A printed film label, 0.1 mm thick, is wrapped round a 6.35 mm post on a waste cap and needs lasting protection from solvent splashes and rubbing fingers. Heights are from the cap's top: the label covers 15.5 to 28.0 mm, the post ends at 29.2 mm with a socket that must stay open, and fingers grip the post below 14 mm. The print has to stay readable, and the label's weak adhesive needs help to hold it. Production is 3,000 a year.

Clear shrink tube in cross-linked LDPE protects the label and clamps it without glue. It is slid on loose and shrunk by heat, so it needs no close fit beforehand, and making it is one cut from bought tube.

The label measures 6.55 mm across its film. Over it the bore is drawn at 6.45 mm, tight by 0.1 mm, and at both ends it is the post's 6.35 mm. At 7.55 mm outside, the wall is 0.55 mm over the film and 0.6 mm at the ends.

A tube that shrinks no further than 6.45 mm would grip the film, but past the film's edges it would stand 0.05 mm off the 6.35 mm post all round, and a splash could creep in under the label. So the tube is one that shrinks freely to less than 6.35 mm: the common 9.5 mm size, which shrinks to 4.8 mm, still slides on loose and closes on the post at both ends.

It is 14.2 mm long, 1.7 mm more than the label. That lets it cover both edges of the film, most of the surplus going to the lower end, and still stop short of the socket and the finger zone.

The part in FreeCAD (millimetres):

```python
"""Label sleeve, upright as on the post; z = 0 is its lower end, 14.2 mm above the cap's top."""

import FreeCAD as App
import Part
from FreeCAD import Vector

UNF_D = 6.35
STEM_D = UNF_D
LABEL_T = 0.1
LABEL_H = 12.5
LABEL_Z = 1.3  # the film's lower edge, from the sleeve's lower end
SLEEVE_H = 14.2
SLEEVE_D = 7.55
SLEEVE_BORE = STEM_D + 2 * LABEL_T - 0.1  # over the film; shrunk on, from 9.5 mm tube that shrinks freely to 4.8

sleeve = Part.makeCylinder(SLEEVE_D / 2, SLEEVE_H)
bore = Part.makeCylinder(STEM_D / 2, SLEEVE_H + 2, Vector(0, 0, -1))  # closed on the post at both ends
film_room = Part.makeCylinder(SLEEVE_BORE / 2, LABEL_H, Vector(0, 0, LABEL_Z))

result = sleeve.cut(bore).cut(film_room)
Part.show(result)
```
